Design the cover for the open outer side of a cast machine leg. It keeps lint out of the channel and gives the leg a smooth front; fitters take it off to reach the screws at the leg's foot.

Positions: u outward from the machine's axis, z up from the floor.

- The leg is 190 mm wide and its open edge lies at u 1,520.
- Both its sides have M6 threads at u 1,506, z 230 and 950.
- Hinge plates on both sides reach out to u 1,484; stay clear of them.
- The leg's underside is at z 30.
- Above, a hood with a bowed nose begins at z 1,035. Its nose reaches u 1,566 in the middle, and the cover should continue that line.
- It carries no machine load, but people and trolleys bump into it.
- Quantity: 240 a year.

One piece of 1.5 mm steel DC01 does this: laser-cut, with two bent flanges and a rolled bow between them, then powder-coated.

The bow has an inside radius of 126 mm and stands about 46 mm out from the leg's edge. That brings it to u 1,566, level with the hood's nose. It also stiffens the sheet against knocks, so the cover needs no ribs over its 998 mm of height.

The flanges lie on the outside of the leg, 190 mm apart. They start at u 1,496, which leaves 12 mm to the hinge plates and still gives 24 mm of overlap on the leg. Each has two 7 mm holes for the M6 screws; the half millimetre of play on each side takes up the spread of bent sheet and casting.

The cover runs from z 34 to 1,032. It ends 3 mm under the hood, so either can come off without the other.

The model, in CadQuery:

```python
"""Leg cover. Over the open side of a leg."""

import cadquery as cq

LEG_HALF = 95
LEG_ROOT = 765
LEG_OUT = 1520
LEG_SOLE = 30
SEAM = [(LEG_ROOT, 1130), (1375, 1130), (LEG_OUT, 1033)]  # seam on the leg; the hood's lower edge lies 2 above it
COVER_T, COVER_SCREWS, COVER_Z = 1.5, [(1506, 230), (1506, 950)], (LEG_SOLE + 4, SEAM[2][1] - 1)


def leg_cover_path():
    """Two flanges, and the rolled bow between them."""
    return [(LEG_OUT - 24, LEG_HALF), (LEG_OUT + 2, LEG_HALF), (LEG_OUT + 94, 0), (LEG_OUT + 2, -LEG_HALF), (LEG_OUT - 24, -LEG_HALF)]


p = (
    cq.Workplane("XY", origin=(0, 0, COVER_Z[0]))
    .polyline(leg_cover_path())
    .close()
    .extrude(COVER_Z[1] - COVER_Z[0])
    .edges("|Z")
    .filter(lambda e: abs(e.Center().x - (LEG_OUT + 2)) < 0.1)
    .fillet(3)
    .edges("|Z and >X")
    .fillet(126)
    .faces("<X or |Z")
    .shell(COVER_T)
)
screws = cq.Workplane("XZ").pushPoints(COVER_SCREWS).circle(7 / 2).extrude(100, both=True)

result = p.cut(screws)
```
